An outdoor meter box needs a swinging latch that locks its cover to a fixed keeper and takes the utility's seal. All positions are from the latch's pivot, seen from the front.

- Pivot: a spacer 6.3 mm across on the cover's front, held by a rivet with an 11 mm head. A wave washer behind the latch keeps it where it is set.
- Keeper: a level steel tongue 1.5 mm thick, its top 5 mm below the pivot and its right end 15.5 mm to the left. Its slot, 22 x 3.4 mm, is centred 31.5 mm to the left and 1.45 mm in front of the cover.
- Swung up, the latch must leave the keeper completely.
- Shut, it takes a padlock with an 8 mm shackle or a wire seal, and neither may let it lift.
- It earths the cover through the keeper's bare slot, in rain, for decades.
- Gloved fingers work it; it may stand 25 mm proud of the cover.
- Volume: 20,000 a year.

The latch is a hook that swings down through the keeper's slot. Once a padlock or seal passes through it below the keeper, it cannot be drawn up again.

It is stamped from 1.5 mm stainless steel. Paint would break the earth path and wear off in the slot, and bare mild steel would rust there. The thickness leaves the hook 1.9 mm of play in the 3.4 mm slot.

The padlock hole is 9.5 mm, which gives an 8 mm shackle 1.5 mm of play. With the latch shut, the hole's centre lies about 10 mm below the keeper's underside. A slot of 8.5 x 2 mm for the seal wire lies higher, but also below the keeper.

Beside the hook, a sloping edge comes down almost level on the keeper's top and stops the swing. The pivot hole is 6.5 mm, 0.2 mm over the spacer. For gloved fingers, the upper edge folds forward into a tab 21 mm wide and 10 mm deep.

CAD program (build123d, mm):

```python
"""Latch, with its pivot at the origin, x to the right, y up and z forward from its back face.

It is drawn 34 degrees short of shut: seen from the front, it still turns anticlockwise by that much to rest on the keeper.
"""

from build123d import *

SHEET = 1.5
LATCH_Z = 6.5
LATCH_PIVOT = 6.3


def strip(points, t, r):
    """Section of a sheet t thick, bent along its middle line with inside radius r."""
    with BuildSketch() as section:
        with BuildLine():
            FilletPolyline(*points, radius=r + t / 2)
        trace(line_width=t)
    return section.sketch


def rounded(*corners):
    """Polygon from corners (x, y) or (x, y, radius)."""
    with BuildSketch() as shape:
        with BuildLine():
            Polyline([c[:2] for c in corners], close=True)
        make_face()
        for x, y, r in (c for c in corners if len(c) == 3):
            fillet(shape.vertices().sort_by_distance((x, y, 0))[0], r)
    return shape.sketch


left, right, root, top = -35.5, -14.5, 18.5, 22.5
with BuildPart() as latch:
    with BuildSketch():
        add(rounded((left, root), (-39, 4, 20), (-38.5, -LATCH_Z, 6), (-23, -LATCH_Z, 6), (-23, 2, 10), (-21.5, 8.5, 1.5),
                    (-12, 3, 1), (-12, -3, 1), (-4, -6, 6), (10, -6, 6), (11, 5, 5), (right, root)))
        Circle(LATCH_PIVOT / 2 + 0.1, mode=Mode.SUBTRACT)
        with Locations((-31, 0.5)):  # padlock
            Circle(4.75, mode=Mode.SUBTRACT)
        with Locations((-29, 8.6)):  # seal
            SlotOverall(8.5, 2, rotation=-22, mode=Mode.SUBTRACT)
    extrude(amount=SHEET)
    with BuildSketch(Plane.YZ.offset(left)):  # finger tab
        add(strip([(root, SHEET / 2), (top - SHEET / 2, SHEET / 2), (top - SHEET / 2, 10)], SHEET, SHEET))
    extrude(amount=right - left)

result = latch.part
```
